- Job: the platform of a longboard skateboard; it carries the rider between two trucks.
- Datum: middle of the front bolt group, on the underside. The rear group is 717 mm behind.
- Each group: four countersunk screws at 41.3 mm across x 54 mm along, 4.83 mm shank, 9.8 mm head, 82°, flush on top.
- Wheels, 70 mm across, rise at full lean. Their axle line starts on the centre line, 81 mm below the underside and 3 mm from the group's middle toward mid-board. Per 100 mm outward it rises 48 mm and runs 57 mm toward mid-board. Keep 5 mm clear.
- Load: 1000 N rider, three times that in a landing, at mid-span.
- At least 220 mm wide at the widest, and 100 mm of foot room behind the rear wheels, which end 32 mm behind their group.
- Stowage: 1.1 m x 280 mm. Every 100 g counts.
- Wet streets, damp sheds.
- 10,000 a year.

Bending sets the thickness. A landing gives 3000 N x 717 mm / 4 = 538 Nm, and 15 mm at mid-span offers about 8,900 mm³, so the stress is 60 MPa. Common plywood breaks near 30 MPa; solid hard maple stands about 109 MPa along the grain, but plies that lie across add almost nothing. If only the third of nine equal plies from each face lies across, the others keep 87% of the section's stiffness and see 69 MPa, which leaves a factor of 1.6. Plies crossed in turn would keep 67% and see 90 MPa, too near breaking for a deck that may get damp. The deck is therefore maple plywood with seven of its nine plies lengthwise, routed from a flat blank and lacquered against damp.

The outline is 999 mm long and 245 mm wide. Its rails are arcs that run back to a narrow tail, which leaves 164 mm behind the rear wheels. Upper and lower edges are rounded to 5 mm, which is kinder to hands and less ready to splinter.

The screw holes are 5.2 mm, countersunk at 82° so that the heads lie flush. Four wells of 41 mm radius follow the raised axle lines and leave 6 mm round each wheel. They reach 8 to 9 mm deep at the rail, but only beside the trucks, where a load at mid-span bends the deck little. There they also cut away the rounding under the rail and leave a bare corner, so the whole rim of each well is sanded by hand to a radius of about 1 mm before lacquering. The program shows the rim as the router leaves it, without this radius.

CAD program (CadQuery, mm):

```python
"""Deck. Routed from a flat blank of maple plywood.

The origin is on the centre line of the underside, 414 mm behind the middle of the front bolt group; nose toward +y, top toward +z.
"""

import cadquery as cq
from math import atan2, cos, radians, sin, tan

deck_length = 1000
deck_thick, deck_edge = 15, 5
rail_arcs = [(25, 45), (225, 24), (810, 22)]  # radius and turn of each arc, from the nose back
tail_width, tail_angle, tail_corner, tail_tip = 90, 18, 8, 20
truck_y = [414, -303]
bolt_pattern = (41.3, 54)  # standard short truck pattern, 1 5/8 x 2 1/8 in
bolt_hole = 5.2
well_d, well_reach = 82, 170  # wheel wells in the underside, round the raised wheels at full lean
bolt_head = 9.8
bolt_cone = 82
pivot_angle, swing = 50, 36.5  # slope of the pivot axis, and the hanger's whole turn, which leans the deck 25 degrees
axle_y, pivot_drop = -3, 13  # axle from the middle of the bolts, pivot tip under the mounting face
pivot_y = 72
riser_thick = 12.7
axle_drop = pivot_drop + pivot_y * sin(radians(pivot_angle))
hanger_place = cq.Location((0, axle_y, -axle_drop), (pivot_angle, 0, 0))
bolt_spots = [(x * bolt_pattern[0] / 2, y * bolt_pattern[1] / 2) for x, y in ((1, 1), (-1, 1), (-1, -1), (1, -1))]
deck_holes = [(x, middle + y) for middle in truck_y for x, y in bolt_spots]
truck_places = [cq.Location((0, y, -riser_thick), (0, 0, turn)) for y, turn in zip(truck_y, (0, 180))]  # from the deck's underside
wells = [
    cq.Plane(truck * hanger_place * cq.Location((0, 0, 0), (0, way * (90 - swing), 0)))
    for truck in truck_places
    for way in (1, -1)
]  # z runs up the swung axle


def board_outline():
    """The deck's outline with a sharp tail."""
    nose, tip = (0, deck_length / 2), (0, -deck_length / 2)
    corner = (tail_width / 2, tip[1] + tan(radians(tail_angle)) * tail_width / 2)

    # middle and end of each arc down the right rail
    (x, y), heading = nose, 0
    rail = []
    for radius, turn in rail_arcs:
        start = radians(heading)
        middle, end = [
            (x + radius * (sin(a) - sin(start)), y + radius * (cos(a) - cos(start)))
            for a in (radians(heading + turn / 2), radians(heading + turn))
        ]
        rail.append((middle, end))
        (x, y), heading = end, heading + turn

    # the last arc runs on tangentially to the tail corner
    dx, dy = corner[0] - x, corner[1] - y
    bulge = tan((atan2(-dy, dx) - radians(heading)) / 2) / 2
    rail.append(((x + dx / 2 - dy * bulge, y + dy / 2 + dx * bulge), corner))

    shoulder = rail[0][1]
    outline = cq.Workplane("XY").moveTo(-shoulder[0], shoulder[1]).threePointArc(nose, shoulder)
    for middle, end in rail[1:]:
        outline = outline.threePointArc(middle, end)
    outline = outline.lineTo(*tip).lineTo(-corner[0], corner[1])
    for i in range(len(rail) - 1, 0, -1):
        middle, end = rail[i][0], rail[i - 1][1]
        outline = outline.threePointArc((-middle[0], middle[1]), (-end[0], end[1]))
    return outline.close()


deck = board_outline().extrude(deck_thick)
deck = deck.edges("|Z").edges(">>Y[1]").fillet(tail_corner)
deck = deck.edges("|Z").edges("<Y").fillet(tail_tip)
deck = deck.faces("|Z").edges().fillet(deck_edge)
deck = (
    deck.faces(">Z")
    .workplane(origin=(0, 0, deck_thick))
    .pushPoints(deck_holes)
    .cskHole(bolt_hole, bolt_head, bolt_cone)
)
for well in wells:  # their rims are drawn sharp, and sanded by hand to a radius of about 1 mm before lacquering
    deck = deck.cut(cq.Workplane(well).circle(well_d / 2).extrude(well_reach))

result = deck
```
